- Case of a small transistor that switches a valve coil or lamp: up to 100 mA at 12 V, fully on or off.
- Datum: the middle leg, at the card's top face.
- Three legs in line, 0.4 mm square. They start from holes 2.54 mm apart and close in to 1.27 mm where they enter the case from below, 2.5 mm up.
- Sixteen of them stand in a row, 4.9 mm apart, square to the line of the legs. There must be air between the cases.
- Free height above the card: 13 mm.
- Inserted by hand. Turned round, it would not work, so its shape must show which way it faces.
- 3,600 a year; still air of up to 40 °C.

At 100 mA and about 0.2 V the chip inside gives off 20 mW, so a plain case without a heat sink will do. It is epoxy, transfer-moulded around the lead frame, in the common TO-92 form, which any supplier stocks.

The case is a round post of 4.8 mm with one side cut flat, 1.4 mm from the line of the legs. The flat shows which way the part faces. It also makes the case 3.8 mm deep along the row, so 1.1 mm of air is left at the 4.9 mm pitch. A full round would leave 0.1 mm.

The outer legs reach 1.47 mm from the centre, well inside the 2.4 mm radius. The case is 5 mm high and starts where the legs meet it, so its top is 7.5 mm above the card.

CAD program (OpenSCAD, mm):

```openscad
// Transistor.

$fn = 96;

TO92_D = 4.8;
TO92_FLAT = 1.4;
TO92_H = 5;
TO92_LIFT = 2.5;

module transistor() {
    translate([0, 0, TO92_LIFT])
        linear_extrude(height = TO92_H)
            difference() {
                circle(d = TO92_D);
                translate([-TO92_D, -TO92_FLAT - TO92_D])
                    square([2 * TO92_D, TO92_D]);
            }
}

transistor();
```
